A small indoor robot carries its 330 g battery low in the nose, and this part closes the belly beneath it and holds it up, with knocks of up to 32 N. It fits between two chassis walls 136 mm apart, each with two 2.9 mm holes for M2.5 screws put in from outside; measured from the front holes, the second pair is 71 mm back at the same height, and the battery, 80 wide, reaches from 1 to 106 mm back with its underside 2 mm below the hole line. The battery is held by a patch of hook-and-loop tape 1.5 mm thick, 56 wide and 60 long, centred 39 mm back. Yearly need: 1,000.

The load is small: 32 N over four screws is 8 N each, in shear. A 1.5 mm sheet of 5052 is enough, laser-cut, with a lip bent up along each side to meet the walls. If the tray were 136 mm wide over the lips, exactly the gap, a bend that comes out slightly wide would have to force the walls apart. So each lip stands 0.15 mm in from its wall, for a width of 135.7 mm; the screws then draw the walls onto the lips.

The lips are 8.5 mm high and the holes sit 5 mm above the underside, clear of the bends. They are tapped M2.5 in the sheet itself. At 0.45 mm pitch that gives three turns, enough for screws in shear, and no nuts have to be held inside the chassis. They are drilled and tapped after bending, so the bend's tolerance doesn't shift them.

The floor is 116 mm long and runs under the whole battery. Three windows lighten it. The two side ones start 29 mm from the centre line and the third lies behind the tape, so the 56 mm patch sticks to unbroken sheet.

The part in build123d (millimetres):

```python
"""Battery tray. Belly plate under the battery. The origin is on its underside, midway between the walls and 102 behind the front holes; the front is toward -y."""

from build123d import *

PLATE = 2
SHEET = 1.5
FIT = 0.15  # play between each lip and its wall
HULL_W = 140
WALL_X = HULL_W / 2
WINDOW_R = 4
TRAY_FRONT = -112
TRAY_REAR = 4
TRAY_LIP = 8.5
TRAY_RECESS = (52, 4)
TRAY_SCREWS_Y, TRAY_SCREW_H = (-102, -31), 5
TRAY_WINDOWS = [(44.5, -49, 31, 86), (-44.5, -49, 31, 86), (0, -18, 48, 26)]
CUT = Mode.SUBTRACT


def outline(points, radius=0.0, sharp=()):
    """A face from its corners, rounded except for those whose numbers are in sharp."""
    face = Face(Wire.make_polygon(points))
    face = face if face.normal_at().Z > 0 else Face(Wire.make_polygon(points[::-1]))
    keep = [Vector(*points[k]) for k in sharp]
    corners = [v for v in face.vertices() if all((Vector(v) - p).length > 1e-6 for p in keep)]
    return face.fillet_2d(radius, corners) if radius else face


def box(x0, x1, y0, y1, radius=0.0, sharp=()):
    return outline([(x0, y0), (x1, y0), (x1, y1), (x0, y1)], radius, sharp)


def bend(plane, at, x0, x1, angle, thickness):
    """Adds a bend to the flange that lies on plane, at its edge y = at, toward +z if the angle is positive. Returns the next flange's plane."""
    way = 1 if angle > 0 else -1
    axis = Axis(plane.from_local_coords((0, at, thickness / 2 + way * 1.5 * thickness)), plane.x_dir * way)
    section = Face(Wire.make_polygon([plane.from_local_coords((x, at, z)) for x, z in ((x0, 0), (x1, 0), (x1, thickness), (x0, thickness))]))
    revolve(section, axis, abs(angle))
    origin = Vertex(plane.from_local_coords((0, at, 0))).rotate(axis, abs(angle)).center()
    return Plane(origin, plane.x_dir, plane.z_dir.rotate(Axis((0, 0, 0), axis.direction), abs(angle)))


def holes(points, d):
    """Round holes in the sketch that is being drawn."""
    for point in points:
        add(Pos(*point) * Face(Wire.make_circle(d / 2)), mode=CUT)


def windows(places):
    """Openings with round corners in the sketch that is being drawn."""
    for x, y, wide, long in places:
        add(box(x - wide / 2, x + wide / 2, y - long / 2, y + long / 2, WINDOW_R), mode=CUT)


flat, (recess_x, recess) = WALL_X - PLATE - FIT - 2 * SHEET, TRAY_RECESS
with BuildPart() as tray:
    bend(Plane((0, 0, SHEET), (0, 1, 0), (0, 0, -1)), flat, TRAY_FRONT, TRAY_REAR, -90, SHEET)
    with BuildSketch(Plane.YZ.offset(flat + SHEET)):
        add(box(TRAY_FRONT, TRAY_REAR, 2 * SHEET, TRAY_LIP, 1, (0, 1)))
        holes([(y, TRAY_SCREW_H) for y in TRAY_SCREWS_Y], 2.5)  # tapped
    extrude(amount=SHEET)
    mirror(about=Plane.YZ)
    with BuildSketch():
        front = [(flat, TRAY_FRONT), (recess_x + recess, TRAY_FRONT), (recess_x, TRAY_FRONT + recess)]
        add(outline([(flat, TRAY_REAR), *front, *((-x, y) for x, y in front[::-1]), (-flat, TRAY_REAR)], 2, (0, 1, -2, -1)))
        windows(TRAY_WINDOWS)
    extrude(amount=SHEET)

result = tray.part
```
